The base of a small robot arm has an opening in its flat rear wall. The part closes it, and carries the arm's two sockets and its stack of circuit boards, so that all come out together.

Datum: the opening's centre, on the wall's outer face.

- Opening 62 wide, 58 high. Flat wall round it: 76 wide, 41 above and 41 below.
- M3 threads in the wall at x = ±28, y = ±33.
- Four boards of 60 x 56 mm on spacers, held by M3 screws at x = ±26.5, y = ±24.5. The screws come from inside, and their tips end 3.6 mm outside the wall's face.
- Two sockets with M16 barrels and 19 mm hexagons, in line with leads at x = ±13.
- Seven leads from the arm's joints plug into the boards' lower edges. They are reached from below, with the base's sole plate off.
- The stack weighs less than 0.2 kg and doesn't move. Indoors. 20 a year.

A flat plate does all of it: 6061-T6, 74 x 78 mm, cut by laser, tapped and anodised. That size covers the opening and the wall's screw holes, and stays inside the flat part of the wall.

The board screws set the thickness. Their tips reach 3.6 mm in, so 4 mm of plate uses that full length as thread and leaves nothing sticking out. Four M3 threads go straight through, with no nuts to hold behind the boards.

Two Ø16.4 holes take the sockets at 26 mm centres. Their hexagons are 22 mm across the corners, so they clear each other by 4 mm however they are turned.

Four Ø3.4 holes match the wall. With those screws out and the cables unplugged, plate, sockets and boards draw back through the opening as one unit. That includes the joints' seven leads, so the arm must first come off its table and the sole plate off its base.

The part in build123d (millimetres):

```python
"""Port plate."""

from build123d import *

PORT_PLATE = (74, 78, 4)
PORT_SCREWS = (56, 66)
PORT_SOCKETS = 13
BOARD_HOLES = (53, 49)
CLEAR = {2: 2.2, 3: 3.4, 4: 4.5, 5: 5.5, 6: 6.6, 8: 9}
X, Y, Z = Vector(1, 0, 0), Vector(0, 1, 0), Vector(0, 0, 1)
DOWN = (Align.CENTER, Align.CENTER, Align.MAX)


def facing(point, way, across=None):
    """A place whose z points along way."""
    way = Vector(way)
    return Plane(point, across or (Y if abs(way.X) > 0.9 else X), way).location


def grid(width, height):
    return [(s * width / 2, t * height / 2) for s in (-1, 1) for t in (-1, 1)]


def holes(face, spots, diameter, depth):
    """Flat-ended holes into the face, at spots (u, v) on it."""
    with Locations(face), Locations(*spots):
        Cylinder(diameter / 2, depth, align=DOWN, mode=Mode.SUBTRACT)


def level(z, way=1):
    """The face at height z that looks up, or down; u and v on the lower one are x and -y."""
    return facing((0, 0, z), Z * way)


with BuildPart() as plate:
    with BuildSketch():
        RectangleRounded(*PORT_PLATE[:2], 4)
    extrude(amount=PORT_PLATE[2])
    face = level(PORT_PLATE[2])
    holes(face, grid(*PORT_SCREWS), CLEAR[3], PORT_PLATE[2])
    holes(face, grid(*BOARD_HOLES), 3, PORT_PLATE[2])
    holes(face, [(s * PORT_SOCKETS, 0) for s in (-1, 1)], 16.4, PORT_PLATE[2])

result = plate.part
```
